At the 12 V output of a server power supply, blocking switches sit under the circuit board. Filled vias bring their heat and current up to a copper land on the top side. We want a piece on that land that spreads the current and sheds heat into the airstream.

Datum: middle of the land, on the board's top. The land is 14 mm across the case and 3.4 mm along it. An earthed steel grille stands 2.7 mm behind the datum, and the cooling air comes in through it from 4 mm above the board upward. It then flows forward. Ahead of the land, keep the first 4 mm of height free for small parts. Up to 15 A passes along the piece. It is placed and reflowed together with the small parts, so it must stand by itself. 200,000 a year.

Copper does both jobs, and tinned copper reflows with the other parts. The bar is 1.5 mm strip from a progressive die, bent to a U that stands on its flat foot.

The foot is 14 × 3.4 mm and covers the land. Its section of 5.1 mm² carries 15 A at 2.9 A/mm². Behind it, 1 mm remains to the grille.

Both ends turn up into fins 12 mm high, 20 mm apart over their outsides. They stand edge-on to the air, so it passes along both faces of each. Above 4 mm they widen forward to 7 mm, since the grille leaves no room behind; the small parts keep their space. The inside bend radius is 1.5 mm, one thickness.

The model, in FreeCAD:

```python
"""Output bar. Soldered flat over the ORing MOSFETs' drains, at the root of the +12 V fingers; its two fins cool them."""

import math

import FreeCAD as App
import Part
from FreeCAD import Vector

BUS_T = 1.5
BUS_B = 2 * BUS_T
OUTPUT_BAR_SIZE = (20, 3.4, 12)
OUTPUT_FIN_W = 7

length, width, high = OUTPUT_BAR_SIZE
x, y = length / 2 - BUS_B, width / 2
s = math.sqrt(0.5)

# half of the flat bar, with its bend
p1 = Vector(0, -y, 0)
p2 = Vector(x, -y, 0)
p3 = Vector(x + BUS_B, -y, BUS_B)
p4 = Vector(x + BUS_T, -y, BUS_B)
p5 = Vector(x, -y, BUS_T)
p6 = Vector(0, -y, BUS_T)
profile = Part.Wire([
    Part.LineSegment(p1, p2).toShape(),
    Part.Arc(p2, Vector(x + BUS_B * s, -y, BUS_B - BUS_B * s), p3).toShape(),
    Part.LineSegment(p3, p4).toShape(),
    Part.Arc(p4, Vector(x + BUS_T * s, -y, BUS_B - BUS_T * s), p5).toShape(),
    Part.LineSegment(p5, p6).toShape(),
    Part.LineSegment(p6, p1).toShape(),
])
bar = Part.Face(profile).extrude(Vector(0, width, 0))

# fin, rounded everywhere but at the bend
outline = [
    (-y, BUS_B),
    (y, BUS_B),
    (y, high),
    (y - OUTPUT_FIN_W, high),
    (y - OUTPUT_FIN_W, BUS_B + 3),
    (-y, BUS_B + 1),
    (-y, BUS_B),
]
profile = Part.makePolygon([Vector(x + BUS_T, py, pz) for py, pz in outline])
fin = Part.Face(profile).extrude(Vector(BUS_T, 0, 0))
edges = [
    e for e in fin.Edges
    if abs(e.tangentAt(e.FirstParameter).x) > 0.9 and e.CenterOfMass.z > BUS_B + 0.5
]
fin = fin.makeFillet(1, edges)

half = bar.fuse(fin)
result = half.fuse(half.mirror(Vector(0, 0, 0), Vector(1, 0, 0))).removeSplitter()
Part.show(result)
```
